Carry the rotor of a small hybrid stepper motor and drive a coupling. Distances are from the motor's mounting face. Behind it, 5 x 16 x 5 mm ball bearings, whose inner rings are 8.5 mm across, lie at 0.5 to 5.5 mm and 41.5 to 46.5 mm. The rotor, 30 mm long with a 7 mm bore, must sit from 9 to 39 mm, pushed on from the rear; it holds an axially magnetised disc between two steel cups and runs 0.1 mm from the stator. In front, a coupling hub with a 5 mm D-bore, 0.5 mm flat, stops at 12 mm and is 8 mm long. At the rear, a 5 mm bore holder for an encoder magnet is glued on behind the bearing; the magnet's face is at 51.2 mm. Torque peaks near 0.3 Nm, for 4,000 motors a year.

A shaft of ordinary steel would lead the magnet's flux from one rotor cup straight to the other. Stainless 303 is practically non-magnetic and turns well. At 5 mm and 0.3 Nm it sees 16 × 300 / (π × 5³) = 12 MPa, and somewhat more at the flat.

The rotor is pushed over a 6.99 mm seat up to an 8.4 mm collar, which also backs the front bearing's inner ring. A knurl of 7.08 mm, from 11 to 21 mm behind the face, passes its torque to the shaft; the ground seat centres it. The seat's rear end is the shoulder for the other bearing.

Journals of 5.006 mm press lightly into the bearings. Journals and rotor seat are ground in one holding, because the air gap is only 0.1 mm.

The front end reaches 19.8 mm and has a flat 7.8 mm long, so the hub stops at the flat's end, 12 mm from the face. The rear ends at 51.0 mm, 0.2 mm short of the magnet.

CAD program (FreeCAD, mm):

```python
"""Motor shaft. Origin at the motor's face. The rotor is centred on the ground seat, drives the shaft through the knurl and is stopped by the collar"""

import FreeCAD as App
import Part
from FreeCAD import Vector

LEAD_IN = 0.3
BEARING_FIT = 0.006
SHAFT_D = 5
DRIVE_CAP_T = 10.5
HOUSING_L = 40.5
HUB_L = 8
JAW_L = 6.5
JAW_GAP = 1
HUB_X = -15.5
SHAFT_FLAT = 0.5
HUB_SEAT = HUB_L - 0.2
MOTOR_HUB_X = HUB_X - 2 * HUB_L - JAW_L - JAW_GAP
SHIELD_L = 9
STACK_L = 30
ROTOR_SEAT_D = 7
BEARING_W = 5
FRONT_SEAT = 0.5
REAR_SEAT = 7.5
KNURL_D, KNURL_X, ROTOR_COLLAR_D = ROTOR_SEAT_D + 0.08, (-21, -11), 8.4  # the knurl that drives the shaft, and the rotor's stop
MAGNET_AT = 12.2
MOTOR_X = -DRIVE_CAP_T - HOUSING_L
STACK_X = MOTOR_X - SHIELD_L
REAR_X = STACK_X - STACK_L
SHAFT_OUT = MOTOR_HUB_X + HUB_SEAT - MOTOR_X
SHAFT_IN = MOTOR_X - REAR_X + MAGNET_AT - 0.2
SHOULDERS = (FRONT_SEAT + BEARING_W, MOTOR_X - REAR_X + REAR_SEAT - BEARING_W)


def turned(points):
    """Revolves a half section, (x, radius), about X."""
    outline = [Vector(x, radius, 0) for x, radius in points]
    half = Part.Face(Part.makePolygon(outline + outline[:1]))
    return half.revolve(Vector(0, 0, 0), Vector(1, 0, 0), 360)


r, journal, seat, collar, (front, rear) = SHAFT_D / 2, (SHAFT_D + BEARING_FIT) / 2, ROTOR_SEAT_D / 2 - 0.005, ROTOR_COLLAR_D / 2, SHOULDERS
shaft = turned([(SHAFT_OUT, 0), (SHAFT_OUT, r - LEAD_IN), (SHAFT_OUT - LEAD_IN, r), (BEARING_W - front, r), (BEARING_W - front, journal), (-front, journal),
                (-front, collar - LEAD_IN), (-front - LEAD_IN, collar), (-SHIELD_L, collar), (-SHIELD_L, seat), (LEAD_IN - rear, seat), (-rear, seat - LEAD_IN), (-rear, journal),
                (-rear - BEARING_W, journal), (-rear - BEARING_W, r), (LEAD_IN - SHAFT_IN, r), (-SHAFT_IN, r - LEAD_IN), (-SHAFT_IN, 0)])
knurl = Part.makeCylinder(KNURL_D / 2, KNURL_X[1] - KNURL_X[0], Vector(KNURL_X[0], 0, 0), Vector(1, 0, 0))
flat = Part.makeBox(HUB_SEAT, SHAFT_D, 2 * SHAFT_FLAT, Vector(SHAFT_OUT - HUB_SEAT, -r, r - SHAFT_FLAT))
shaft = shaft.fuse(knurl).cut(flat).removeSplitter()

result = shaft
Part.show(result)
```
